- Carries the video aerial and the receiver's aerial behind a quadcopter's tail, and should give way in a crash rather than break them.
- Datum: midway between two tail posts, y aft, z up from the floor, mm.
- Posts: 5 in diameter at x ±9.6, standing between plates 30 apart. It is pushed down over them before the roof goes on, with no screws.
- Video aerial: an SMA bulkhead jack, 1/4-36 thread, with an 8 hexagon that mustn't turn while the aerial is tightened. It should lean back about 30° and stand clear behind the roof, whose edge reaches y 8.5.
- Receiver aerial: a 4.5 tube lying across the craft, low down and behind the floor's edge at y 6.
- A coaxial lead, 1.1 to 1.8 thick, must press in from the side.
- Outdoors. 800 a year. Our printers can't run soft filament.

Giving way in a crash means TPU. The maker can't print it soft, so it is moulded, with slides for the flanks.

Two sleeves fill the 30 mm between the plates, so the roof traps them. Each grips its post with a 4.8 mm band, 5 mm long, at either end. Between the bands the bore opens to 5.2 mm, which makes it easier to push on.

Struts rise aft to a head 26.4 mm behind the posts, leaning back 33°. The jack passes a 6.6 mm hole in a 3 mm wall. Below it an 8 mm channel, open to the rear, keys the hexagon. Ahead of it a 4 mm hole with a 0.5 mm slit lets the lead press in. These two holes slant across the mould's opening, so they are drilled afterwards.

Low down, two prongs reach back as a fork and hold the receiver's tube in 4.5 mm cross holes at y 17.2. A tie joins the sleeves at the floor.

The part in CadQuery (millimetres):

```python
"""Aerial holder."""

import math
import cadquery as cq

ARM_T = 5
MIDDLE_T = 2
STANDOFF_LENGTH = 23
TAIL_STANDOFF_LENGTH = ARM_T + MIDDLE_T + STANDOFF_LENGTH
M2 = 2
PLAY = 0.2
DRAFT = 0.5
LEAD_IN = 0.3
THROUGH = 40  # a cut that clears any small piece
TAIL_AT = (9.6, 84)
STANDOFF_D = 5
HOLDER_H = TAIL_STANDOFF_LENGTH
SLEEVE_BORE, SLEEVE_RELIEF_D, SLEEVE_BAND = STANDOFF_D - 0.2, STANDOFF_D + 0.2, 5  # a band at each end is a push fit on the standoff
SLEEVE_LOW = [(5.4, -2.5), (7.7, -4.8), (11.3, -4.8), (14.3, -2), (14.3, 1.9), (11.3, 4.6), (5.4, 4.6)]
SLEEVE_HIGH = [(5.7, -2.5), (10.2, -7), (11.3, -7), (14.6, -6), (14.6, 3.4), (10.6, 6.2), (5.7, 6.2)]
SLEEVE_COLLAR = [*SLEEVE_HIGH[:2], (14.6, -7), (14.6, 4.8), (10.6, 7), (5.7, 7)]
SLEEVE_WAIST_Z, COLLAR_Z = 17.5, 27
SLEEVE_PANEL = (-2, 1.4, 13.6, 19.5, 25)  # y from and to, floor x, z from and to
SLEEVE_SCOOP, SLEEVE_SCOOP_Z = [(12.8, 2.6), (16, 2.6), (16, 7), (11.2, 7), (11.2, 4.3)], 20  # in the rear face, up to the collar
STRUT_SIDE, STRUT_INNER_X = [(3, 17.6), (14.9, 20), (16.8, 22), (27, 24), (24, 29), (3, 29)], 6.3
CHEEK_PLAN = [(9.8, 3), (9.8, 17.5), (6.8, 33)]
HEAD_AT, HEAD_TILT, HEAD_DEPTH, HEAD_UNDERSIDE = (26.4, 32.7), 33, 12, 24
HEAD_SECTIONS = [(0, [(3.7, -11.3), (7.5, -7.4), (5.9, 5.6)]), (5, [(4.2, -11.3), (10.4, -6.8), (9.6, 5.9)]), (HEAD_DEPTH, [(4.9, -11.3), (10.4, -6.8), (9.6, 5.9)])]
SMA_D, SMA_WALL = 6.6, 3  # SMA bulkhead jack, 1/4-36
SMA_CHANNEL = [(0, -4.7), (4, -2.4), (4, 8)]  # under the head, open to the rear: its flanks keep the jack's 8 mm hexagon from turning
STALK_D, STALK_Y, SLIT_W = 4, -7.6, 0.5  # the slits spread for a coaxial lead of 1.1 to 1.8
FORK_INSIDE = [(7.6, 33.9), (7.5, 25.3), (11.6, 22), (10.4, 11.4), (6.4, 8.8), (5.9, 2)]
FORK_PLAN = [(14.1, 2), (16.3, 22.4), (11.5, 25.7), (11.3, 33.9), *FORK_INSIDE]
FORK_SIDE = [(1.5, 0), (32.6, 0), (33.9, 1.3), (33.9, 3.9), (32.2, 5.3), (23, 7.3), (14.6, 10), (12.3, 7.4), (1.5, 9.2)]
FORK_BEVEL = 0.6
FORK_RECESS, FORK_RECESS_Z = [(7.5, 5.8), (13, 5.8), (13.3, 9.5), (10.2, 9.5), (7.6, 7.9)], 7.7
FORK_TUBE_AT, FORK_TUBE_D = (17.2, 4.4), 4.5  # for the receiver's T aerial
FORK_PIN_AT, FORK_PIN_RECESS_D, FORK_PIN_WALL_X = (30, 2.8), 3.8, 9.3
TIE_Y, TIE_FRONT = (-4.5, -0.5), [(0, 0), (9, 0), (9, 1.8), (6, 1.8), (3.3, 4.5), (0, 4.5)]
TIE_WIRE_Z, TIE_WIRE_D = 2.3, 2


def both_sides(half):
    """The corners of an outline that is symmetric in x."""
    return [*half, *[(-x, *rest) for x, *rest in reversed(half) if x]]


def prism(corners, height, plane="XY", offset=0):
    """A straight extrusion of the outline through the corners."""
    return cq.Workplane(plane).workplane(offset=offset).polyline(corners).close().extrude(height)


def section(corners, height, plane=cq.Plane.XY()):
    """A closed wire through the corners, at this height over the plane."""
    return cq.Wire.makePolygon([plane.toWorldCoords((x, y, height)) for x, y in corners], close=True)


def shifted(corners, distances):
    """The corners of a counterclockwise outline after each side, from its corner on, moves out by its distance."""
    normals = []
    for (ax, ay), (bx, by) in zip(corners, corners[1:] + corners[:1]):
        length = math.hypot(bx - ax, by - ay)
        normals.append(((by - ay) / length, (ax - bx) / length))
    moved = []
    for k, (x, y) in enumerate(corners):
        (ax, ay), (bx, by) = normals[k - 1], normals[k]
        a, b = distances[k - 1], distances[k]
        det = ax * by - ay * bx
        moved.append((x + (a * by - b * ay) / det, y + (b * ax - a * bx) / det))
    return moved


def lean(height):
    """What draft takes off a side over this height."""
    return height * math.tan(math.radians(DRAFT))


HEAD = cq.Plane(
    origin=(0, *HEAD_AT),
    xDir=(1, 0, 0),
    normal=(0, math.sin(math.radians(HEAD_TILT)), math.cos(math.radians(HEAD_TILT))),
)


def fork():
    """The left prong for the receiver's aerial."""
    # The inside walls have draft, the others are upright
    inside = len(FORK_INSIDE) - 1
    distances = [0] * (len(FORK_PLAN) - inside - 1) + [lean(SLEEVE_WAIST_Z)] * inside + [0]
    low = [cq.Vector(x, y, 0) for x, y in FORK_PLAN]
    high = [cq.Vector(x, y, SLEEVE_WAIST_Z) for x, y in shifted(FORK_PLAN, distances)]
    walls = [[low[k - 1], low[k], high[k], high[k - 1]] for k in range(len(low))]
    faces = [cq.Face.makeFromWires(cq.Wire.makePolygon(points, close=True)) for points in [low, high, *walls]]
    prong = cq.Workplane(obj=cq.Solid.makeSolid(cq.Shell.makeShell(faces)))
    prong = prong.intersect(prism(FORK_SIDE, THROUGH, "YZ"))
    prong = (
        prong.faces()
        .filter(lambda face: face.normalAt().x > 0.9)
        .edges()
        .filter(lambda edge: edge.BoundingBox().zmin > 1 and edge.Length() > 6)
        .chamfer(FORK_BEVEL)
    )
    return (
        prong.cut(prism(FORK_RECESS, SLEEVE_WAIST_Z, offset=FORK_RECESS_Z))
        .cut(cq.Workplane("YZ").pushPoints([FORK_TUBE_AT]).circle(FORK_TUBE_D / 2).extrude(THROUGH))
        .cut(cq.Workplane("YZ").pushPoints([FORK_PIN_AT]).circle(M2 / 2).extrude(THROUGH))
        .cut(
            cq.Workplane("YZ")
            .workplane(offset=FORK_PIN_WALL_X)
            .pushPoints([FORK_PIN_AT])
            .circle(FORK_PIN_RECESS_D / 2)
            .extrude(THROUGH)
        )
    )


def moulded_holder():
    """The aerial holder before its two slanted holes are drilled."""
    panel_from, panel_to, panel_floor, panel_low, panel_high = SLEEVE_PANEL
    waist = shifted(SLEEVE_LOW, [-lean(SLEEVE_WAIST_Z)] * len(SLEEVE_LOW))
    bore, relief = SLEEVE_BORE / 2, SLEEVE_RELIEF_D / 2
    lower_bore = [(0, 0), (bore + LEAD_IN, 0), (bore, LEAD_IN), (bore, SLEEVE_BAND), (relief, SLEEVE_BAND + 1)]

    # Sloping head for the video aerial, and the strut that carries it
    head = cq.Solid.makeLoft([section(both_sides(half), -depth, HEAD) for depth, half in HEAD_SECTIONS], True)
    holder = (
        cq.Workplane(obj=head)
        .cut(cq.Workplane("XY").rect(2 * THROUGH, 2 * THROUGH).extrude(HEAD_UNDERSIDE))
        .union(prism(STRUT_SIDE, THROUGH, "YZ", STRUT_INNER_X))
        .intersect(prism([*CHEEK_PLAN, (0, CHEEK_PLAN[-1][1]), (0, CHEEK_PLAN[0][1])], 2 * HOLDER_H))
    )

    # Sleeve round the tail standoff
    sleeve = cq.Solid.makeLoft(
        [section(SLEEVE_LOW, 0), section(waist, SLEEVE_WAIST_Z), section(SLEEVE_HIGH, COLLAR_Z)], True
    )
    panel = cq.Workplane("XY", origin=(panel_floor, panel_from, panel_low)).box(
        THROUGH - panel_floor, panel_to - panel_from, panel_high - panel_low, centered=False
    )
    holder = (
        holder.union(cq.Workplane(obj=sleeve))
        .cut(prism(SLEEVE_SCOOP, COLLAR_Z - SLEEVE_SCOOP_Z, offset=SLEEVE_SCOOP_Z))
        .union(prism(SLEEVE_COLLAR, HOLDER_H - COLLAR_Z, offset=COLLAR_Z))
        .cut(panel)
    )

    # Fork for the receiver's aerial, and the tie between the sleeves
    standoff = (
        cq.Workplane("XZ", origin=(TAIL_AT[0], 0, 0))
        .polyline([*lower_bore, *[(r, HOLDER_H - z) for r, z in lower_bore[::-1]]])
        .close()
        .revolve(360, (0, 0, 0), (0, 1, 0))
    )
    holder = (
        holder.union(fork())
        .union(prism(TIE_FRONT, TIE_Y[1] - TIE_Y[0], "XZ", -TIE_Y[1]))
        .cut(standoff)
        .mirror("YZ", union=True)
    )

    # The jack's channel, and the wire slits
    return (
        holder.cut(
            cq.Workplane(HEAD)
            .center(0, STALK_Y - STALK_D / 2 + PLAY - STALK_D / 2)
            .rect(SLIT_W, STALK_D)
            .extrude(-HEAD_DEPTH)
        )
        .cut(prism(both_sides(SMA_CHANNEL), -HEAD_DEPTH, HEAD, -SMA_WALL))
        .cut(cq.Workplane("XZ").center(0, TIE_WIRE_Z).circle(TIE_WIRE_D / 2).extrude(-TIE_Y[0]))
        .cut(
            cq.Workplane("XZ")
            .center(0, TIE_WIRE_Z + TIE_WIRE_D)
            .rect(SLIT_W, 2 * TIE_WIRE_D)
            .extrude(-TIE_Y[0])
        )
    )


blank = moulded_holder()
result = blank.cut(cq.Workplane(HEAD).circle(SMA_D / 2).extrude(-SMA_WALL)).cut(
    cq.Workplane(HEAD).center(0, STALK_Y).circle(STALK_D / 2).extrude(-HEAD_DEPTH)
)
```
